The base of a drone launch station is an open box frame, 930 mm wide over its outer faces. This rail forms one lower edge. Measure from the middle of its length.

- Both ends meet end rails of 30 mm square 6063 tube at right angles, with all outer faces flush.
- Posts, also 30 mm square, stand on it in the middle and on both corners.
- A skin lies against its inner face, with 4.8 mm holes at ±110 and ±380 mm, 15 mm above the rail's underside.
- A floor sheet lies under it, with 4.8 mm holes at ±250 mm on the rail's centreline.
- When a lid drive stalls, the middle post presses down with about 500 N.
- It stands outdoors, and rain must not collect in open tube ends.
- 40 are needed a year.

The neighbours are 30 mm square 6063 tube, so I take the same section with a 2 mm wall and weld it to them. Both ends are mitred at 45°: the rail is 930 mm long outside and 870 mm inside, and no open end is left for water.

The stalled drive is the load that counts. Even if the corners gave no support against bending, 500 N in the middle of 900 mm makes 112 N m, and with a section modulus of 1,961 mm³ that is 57 MPa. A weld leaves this alloy about 65 MPa, and the posts at the corners relieve it further.

Skin and floor are held by 4.2 mm tapping screws. Their 3.2 mm pilots go through one wall only: four in the inner face and two underneath. The outer face stays whole. Sawing and drilling stock tube needs no tooling.

CAD program (build123d, mm):

```python
"""Side bottom rail."""

import math
from collections import namedtuple
from functools import cache
from build123d import *

UP = (0, 0, 1)
BACK = (0, 1, 0)
BOTH = (1, -1)
ON_BASE = (Align.CENTER, Align.CENTER, Align.MIN)
Drilled = namedtuple("Drilled", "at along d depth thread", defaults=(0,))  # thread: the tapped depth


def pattern(x, y, centre=(0, 0)):
    """The four corners of a rectangle that reaches x and y to each side."""
    return [(centre[0] + i * x, centre[1] + j * y) for i in BOTH for j in BOTH]


PITCH = {3: 0.5, 4: 0.7, 5: 0.8, 6: 1, 8: 1.25, 10: 1.5, 12: 1.5, 20: 1.5, 22: 1}
TAPPING_PILOT = 3.2
DECK_X = 500
DECK_Y = 465
TUBE = 30
TUBE_CORNER = 0.5
WALL = 2
FLOOR_BEARER_X = 160
SKIN_SCREWS = (-380, -110, 110, 380)
FLOOR_SCREWS = pattern(DECK_X - TUBE / 2, 250) + pattern(FLOOR_BEARER_X, 150)


def drill(holes):
    """Cuts holes; a blind tapped one runs on at its core size and ends in the drill's point."""
    for hole in holes:
        mouth = Plane(origin=hole.at, z_dir=hole.along)
        with Locations(mouth):
            Cylinder(hole.d / 2, hole.thread or hole.depth, align=ON_BASE, mode=Mode.SUBTRACT)
        if 0 < hole.thread < hole.depth:
            core = (hole.d - PITCH[hole.d]) / 2
            with Locations(mouth):
                Cylinder(core, hole.depth, align=ON_BASE, mode=Mode.SUBTRACT)
            with Locations(mouth.offset(hole.depth)):
                Cone(core, 0, core * math.tan(math.radians(31)), align=ON_BASE, mode=Mode.SUBTRACT)


def mitre(x, y, way):
    """Cuts the end that points along way at 45 degrees through (x, y); the piece is longest toward +Y."""
    split(bisect_by=Plane(origin=(x, y, 0), z_dir=(-way, 1, 0)))


def box_tube(length, width, height, holes, mitred=False, corner=TUBE_CORNER):
    with BuildPart() as tube:
        with BuildSketch(Plane.YZ):
            RectangleRounded(width, height, corner)
            RectangleRounded(width - 2 * WALL, height - 2 * WALL, max(corner - WALL, 0.2), mode=Mode.SUBTRACT)
        extrude(amount=length / 2, both=True)
        for way in BOTH if mitred else ():
            mitre(way * length / 2, width / 2, way)
        drill(holes)
    return tube.part


def skin_pilots(z, more=()):
    return [Drilled((x, -TUBE / 2, z), BACK, TAPPING_PILOT, WALL) for x in (*SKIN_SCREWS, *more)]


def floor_pilots(x):
    return [Drilled((y, 0, -TUBE / 2), UP, TAPPING_PILOT, WALL) for across, y in FLOOR_SCREWS if across == x]


SIDE_BOTTOM_HOLES = skin_pilots(0) + floor_pilots(DECK_X - TUBE / 2)


@cache
def make_side_bottom_rail():
    return box_tube(2 * DECK_Y, TUBE, TUBE, SIDE_BOTTOM_HOLES, mitred=True)


result = make_side_bottom_rail()
```
